Inside a robot arm, two belt pulleys and a holding brake share this shaft. Heights count from the underside of the lower bearing. Two bearings, 10 mm bore and 8 mm wide, sit at 0 and 20 mm with a 12 mm spacer between their inner rings; they are pressed on from above. Below them hang a wheel, whose hub ends at -3.85 mm, and a pinion with its belt at -35.5 mm and its end at -52.4 mm. Both have 10 mm bores and 3 mm keyways. The brake's disc has a 6 mm bore with a 2 mm keyway, from 35 to 43 mm. The arm's floor is at -55 mm. The pinion's belt pulls up to 214 N, the shaft passes 2.6 N m, and the brake holds 0.5 N m. Production is 400 a year.

The pinion hangs well below the bearings, so bending settles the material. At the middle of the lower bearing the moment is 214 × 39.5 = 8,450 N mm. The 10 mm section there has about 98 mm³, which gives 86 MPa, comfortable for C45.

A 13 mm collar from -3.85 to 0 locates the wheel's hub on one side and the lower bearing on the other. Both bearing seats are ground in one holding, 0.006 mm over size. Between them the shaft is relieved to 9.7 mm, so the lower bearing is pressed only over the seats. A circlip groove at 28 mm holds the upper one.

Below the collar the shaft is 0.03 mm under size, so the pulleys slide on; each has a 16 mm keyway. The top steps down to 6 mm for the brake disc, with an 8 mm keyway.

The part in FreeCAD (millimetres):

```python
"""Idler shaft. Its bearings are pressed on by their inner rings, on the bench; it is relieved between their seats."""

import FreeCAD as App
import Part
from FreeCAD import Vector

FIT = 0.03  # comes off every pilot
LEAD = 0.5  # lead-in chamfer
SEAT_OVER = 0.006  # k5 on the bearing seat

PILOT_H = 3
BEARING = dict(bore=10, w=8)  # 6000
ROLL_BRAKE = dict(bore=6)  # 0.5 N m, spring applied

J4_BELT = dict(width=12)  # 78 N at peak torque; it bears 105 N at top speed
UPPER_BELT_Z = 45.5
FACE_PLAY = 1.3
HUB_L = 7
SMALL_PLATE = dict(t=4)
BEAM_H = 60
IDLER_HOUSING = dict(lip=2)
IDLER_SPACER_H = 12
CIRCLIP = dict(groove=9.6, slot=1.1)  # DIN 471, 10 x 1
IDLER_SHAFT = dict(low=-52.5, collar=13, relief=9.7, shoulder=30.5, top=45)  # z = 0 under the lower bearing
IDLER_KEY = dict(shaft=BEARING["bore"], w=3, l=16, depth=1.8, at=(-42.5, -13.5))  # DIN 6885 A
BRAKE_KEY = dict(shaft=ROLL_BRAKE["bore"], w=2, l=8, depth=1.2, at=(39,))  # DIN 6885 A
Z_SMALL_MOTOR = BEAM_H + SMALL_PLATE["t"]
Z_IDLER = Z_SMALL_MOTOR - PILOT_H + IDLER_HOUSING["lip"]
IDLER_SPAN = 2 * BEARING["w"] + IDLER_SPACER_H
IDLER_COLLAR_Z = UPPER_BELT_Z + (J4_BELT["width"] + FACE_PLAY) / 2 + HUB_L - Z_IDLER


def half_section(points):
    """The face to revolve about z, from (diameter, z) corners."""
    corners = [Vector(d / 2, 0, z) for d, z in points]
    return Part.Face(Part.makePolygon(corners + corners[:1]))


def turn_body(outside, inside):
    """Both profiles run upward."""
    return half_section(outside + inside[::-1]).revolve(Vector(0, 0, 0), Vector(0, 0, 1), 360)


IDLER_SHAFT_OUTSIDE = [(BEARING["bore"] - FIT - 2 * LEAD, IDLER_SHAFT["low"]),
                       (BEARING["bore"] - FIT, IDLER_SHAFT["low"] + LEAD),
                       (BEARING["bore"] - FIT, IDLER_COLLAR_Z),
                       (IDLER_SHAFT["collar"], IDLER_COLLAR_Z),
                       (IDLER_SHAFT["collar"], 0),
                       (BEARING["bore"] + SEAT_OVER, 0),
                       (BEARING["bore"] + SEAT_OVER, IDLER_SHAFT["shoulder"] - LEAD),
                       (BEARING["bore"] - 2 * LEAD, IDLER_SHAFT["shoulder"])]
BRAKE_STUB = [(ROLL_BRAKE["bore"] - FIT, IDLER_SHAFT["shoulder"]),
              (ROLL_BRAKE["bore"] - FIT, IDLER_SHAFT["top"] - LEAD),
              (ROLL_BRAKE["bore"] - FIT - 2 * LEAD, IDLER_SHAFT["top"])]


def keyway(key, z):
    x = key["shaft"] / 2 - key["depth"]
    r = key["w"] / 2
    low, high = z - key["l"] / 2 + r, z + key["l"] / 2 - r
    outline = Part.Wire([
        Part.LineSegment(Vector(x, r, low), Vector(x, r, high)).toShape(),
        Part.Arc(Vector(x, r, high), Vector(x, 0, high + r), Vector(x, -r, high)).toShape(),
        Part.LineSegment(Vector(x, -r, high), Vector(x, -r, low)).toShape(),
        Part.Arc(Vector(x, -r, low), Vector(x, 0, low - r), Vector(x, r, low)).toShape(),
    ])
    return Part.Face(outline).extrude(Vector(key["w"], 0, 0))


KEYWAYS = [keyway(key, z) for key in (IDLER_KEY, BRAKE_KEY) for z in key["at"]]
CIRCLIP_GROOVE = (CIRCLIP["groove"], IDLER_SPAN, IDLER_SPAN + CIRCLIP["slot"])
SEAT_RELIEF = (IDLER_SHAFT["relief"], BEARING["w"] + 1, IDLER_SPAN - BEARING["w"] - 1)

shaft = turn_body(IDLER_SHAFT_OUTSIDE + BRAKE_STUB, [(0, IDLER_SHAFT["low"]), (0, IDLER_SHAFT["top"])])
for d, low, high in (CIRCLIP_GROOVE, SEAT_RELIEF):
    shaft = shaft.cut(turn_body([(IDLER_SHAFT["collar"], low), (IDLER_SHAFT["collar"], high)], [(d, low), (d, high)]))
for slot in KEYWAYS:
    shaft = shaft.cut(slot)

result = shaft
Part.show(result)
```
